A self-driving sweeper finds its way with a lidar on top of its roof. The lidar must stand at a fixed height over a steel hoop, and must return to the same heading after every exchange.

1. The hoop's top is flat over 90 mm across the machine and 150 mm along it. It is 3 mm thick.
2. The lidar's underside lies 20 mm above that face, on the same centre.
3. The lidar is 103 mm across and weighs 0.83 kg. It has one 1/4-20 thread in the middle, 9 mm deep, and two dowel holes, 4.1 mm wide and 6 mm deep, 88.9 mm apart, on a line along the machine. Its cable leaves its underside 40 mm to the left of the centre.
4. The hoop has matching holes: 6.8 mm in the middle, and 4.3 mm for the dowels.
5. Allow for shocks of 5 g, and rain.
6. 300 a year.

What matters here is heading, not strength: 5 g on 0.83 kg is only 41 N. So the seat is a plain block that holds two dowels and passes one bolt.

I saw it from 30 × 20 mm aluminium 6061 bar. The 20 mm side is the required height, so neither face needs milling. At 110 mm long, it leaves about 10 mm beyond each dowel's centre.

The dowel holes are reamed to 3.97 mm, so that 4 mm pins press in and stay when the lidar is changed. The pins can reach through both faces, into the hoop below and the lidar above: at 28 mm long, and flush with the hoop's underside, they enter the lidar by 5 mm. The middle hole is 6.8 mm, clear of the 1/4-inch bolt, so the bolt doesn't disturb the heading.

The dowels alone don't secure it, though. The lidar also goes on half a turn round, so check that its cable is on the machine's left. And the pins have 0.3 mm of play in the hoop and 0.1 mm in the lidar: 0.2 mm either way at 44.45 mm from the centre, or 0.26°. At the first fitting and at every exchange, twist the lidar anticlockwise, seen from above, until this play is taken up, and hold it there while the bolt is tightened. Anodising protects the block.

CAD program (CadQuery, mm):

```python
"""Lidar seat."""

import cadquery as cq

LIDAR_Z = 1143
LIDAR_PINS = 88.9
TUNNEL_TOP = 1120
HOOP_T = 3

PRESS = 0.03


def make_lidar_seat():
    """Its two dowels clock the lidar on the hoop. Drawn on end: z runs along the machine, and the height of 20 lies along y."""
    return (
        cq.Workplane("XY")
        .box(30, LIDAR_Z - TUNNEL_TOP - HOOP_T, 110, centered=(True, True, False))
        .faces("<Y")
        .workplane(origin=(0, 0, 55))
        .hole(6.8)
        .pushPoints([(0, LIDAR_PINS / 2), (0, -LIDAR_PINS / 2)])
        .hole(4 - PRESS)
    )


result = make_lidar_seat()
```
